- Closes the ink room of a coding printer's cabinet; opened by hand at each refill.
- Datum: lower hinge-side corner of the door's outer face. X across, Y inward, Z up.
- The cabinet is 400 mm wide, its front at Y 23. The next door begins at Z 412.
- Two hinges lie against the door's side at X 0. Their M4 screws sit at Y 11, Z 42, 68, 322 and 348, and come from inside through an 8 mm backing bar.
- A latch body of 42 mm sits at X 350, Z 240.
- The frame's sealing lip, 368 × 358 mm, is centred on X 200, Z 195, with its edge at Y 5.5. A 6 mm foam seal glued in the door is pressed to 4 mm.
- Someone may lean on the open free edge with 50 N. Wiped with solvent.
- 300 a year.

The seal fixes the skin: the lip's edge is at 5.5 mm and the pressed foam takes 4, which leaves 1.5 mm. I use 304 sheet of that thickness, laser cut and folded, since solvent wipes don't harm it.

A flat sheet this size would bow between latch and hinges, so all four edges are folded in to make a tray of 400 × 390 mm, 22 mm deep. That stiffens the skin, hides the seal and leaves 1 mm to the cabinet's front. The hinge side needs a flange anyway, for the four 4.5 mm screw holes.

The side flanges run the full height. The top and bottom ones fit between them with 0.2 mm at each end, and the corners keep a relief where the folds meet. The latch gets a 42.4 mm hole. The backing bar is welded inside later, so passivating waits until after that.

The model, in OpenSCAD:

```openscad
// Lower door. X starts at the middle of its width, 200 mm from the brief's datum; Y and Z are the brief's.

$fn = 96;
eps = 0.01;

CLEAR_4 = 4.5;  // clearance hole

T = 1.5;  // sheet
R = 1.5;  // inside bend radius
BEND = R + T;
WIDTH = 400;
HALF = WIDTH / 2;
INSIDE = WIDTH / 2 - T;
DOOR_DEPTH = 22;
LOWER_H = 390;
HINGE_DEPTH = 17;
DOOR_LEAF_SCREWS = [[-6, -13], [-6, 13]];
LOWER_HINGES = [55, 335];
LATCH_AT = [150, 240];
LATCH_BODY = 42;

// A rectangle standing on the x axis, with its two lower corners rounded.
module round_bottom(width, height, r) {
    hull() {
        for (side = [-1, 1])
            translate([side * (width / 2 - r), r])
                circle(r);
        translate([-width / 2, r])
            square([width, height - r]);
    }
}

// A U with the outside of its web on the x axis, extruded half each way.
module channel(width, leg, length) {
    linear_extrude(height = length, center = true)
        difference() {
            round_bottom(width, leg, BEND);
            translate([0, T])
                round_bottom(width - 2 * T, leg, R);
        }
}

// A tray with four flanges.
module door_tray(height, hinge_heights) {
    difference() {
        // the corners keep a bend relief
        union() {
            translate([0, 0, height / 2]) {
                rotate([0, -90, 0])
                    channel(height, DOOR_DEPTH, WIDTH - 2 * BEND);
                channel(WIDTH, DOOR_DEPTH, height - 2 * BEND);
            }

            // flanges
            for (z = [0, height - T])
                translate([-INSIDE + 0.2, BEND, z])
                    cube([2 * INSIDE - 0.4, DOOR_DEPTH - BEND, T]);

            // sides
            for (x = [-HALF, HALF - T])
                translate([x, BEND, 0])
                    cube([T, DOOR_DEPTH - BEND, height]);
        }

        // screws
        for (h = hinge_heights, p = DOOR_LEAF_SCREWS)
            translate([-HALF - eps, HINGE_DEPTH + p[0], h + p[1]])
                rotate([0, 90, 0])
                    cylinder(d = CLEAR_4, h = 2 * T + eps);
    }
}

module latch() {
    translate([LATCH_AT[0], -eps, LATCH_AT[1]])
        rotate([-90, 0, 0])
            cylinder(d = LATCH_BODY + 0.4, h = 2 * T + eps);
}

difference() {
    door_tray(LOWER_H, LOWER_HINGES);
    latch();
}
```
